Two hundred of these are needed a year, to house the charging coil on the calf of a waterproof artificial leg. The coil is 30 mm across and 2 mm thick, with a 10 x 2 mm magnet in its middle that holds the charger on. The part sits on a flat metal seat with two M3 tapped holes 44 mm apart. The lead comes up through a grommet 9 mm from the centre, on the line between these holes; its rim is 10.5 mm across and 1 mm high. The cover round it stands about 8 mm above the seat. Coil and charger should be as close as possible, and the leg is worn in the shower and the pool.

Coupling sets the main size: the coil must lie close under the outer face. A hollow 30.6 mm across and 5.8 mm deep opens toward the seat, and leaves 1.7 mm of skin, 1.2 mm where the face is dished and 1 mm at its dimple. With the coil at the top, 3.8 mm remains under it for the grommet's rim and the bend of the lead. The hollow is filled with resin to 1.5 mm short of its mouth, so that the pad does not stand on the grommet's 1 mm rim. The 2.3 mm of resin under the coil keeps water off the copper.

The pad is 7.5 mm thick, so it ends about level with the cover. In plan it is a 36 mm round with two small ends for countersunk M3 screws, 54 mm long in all. The outer edge is rounded by 1.5 mm. The face has a shallow 26 mm dish and a small dimple.

PA12 lets the charger's field through. It is printed from powder, and lacquered because printed nylon alone is not reliably watertight.

The model, in OpenSCAD:

```openscad
// Charging pad. Coil, magnet and the end of the lead's jacket are potted in its hollow; the resin is not drawn

$fn = 192;

screw_clearance = 3.4;
pad_r = 18;
pad_end_r = 5;
pad_screw = 22;
pad_t = 7.5;
pad_round = 1.5;
coil_d = 30;
pad_skin = 1.7;
pad_dish = [26, 0.5];
pad_dimple = [3, 0.7];
screw_sink = 6.72;
SIDES = [-1, 1];
eps = 0.01;


// A disc with its top edge rounded.
module rounded_disc(r) {
    rotate_extrude()
        polygon(concat(
            [[0, 0], [r, 0]],
            [for (a = [0:5:90]) [r - pad_round + pad_round * cos(a),
                                 pad_t - pad_round + pad_round * sin(a)]],
            [[0, pad_t]]
        ));
}


// A flat-bottomed hole from the origin along z, countersunk to the diameter sink.
module drilled(d, depth, sink = 0) {
    translate([0, 0, -eps])
        cylinder(d = d, h = depth + eps);
    if (sink > 0)
        translate([0, 0, -eps])
            cylinder(r1 = sink / 2 + eps, r2 = d / 2, h = (sink - d) / 2 + eps);
}


module pad_body() {
    hull() {
        rounded_disc(pad_r);
        for (side = SIDES)
            translate([0, side * pad_screw, 0])
                rounded_disc(pad_end_r);
    }
}


difference() {
    pad_body();
    drilled(coil_d + 0.6, pad_t - pad_skin);
    translate([0, 0, pad_t])
        mirror([0, 0, 1]) {
            drilled(pad_dish[0], pad_dish[1], pad_dish[0] + 2 * pad_dish[1]);
            drilled(pad_dimple[0], pad_dimple[1]);
            for (side = SIDES)
                translate([0, side * pad_screw, 0])
                    drilled(screw_clearance, pad_t + eps, screw_sink);
        }
}
```
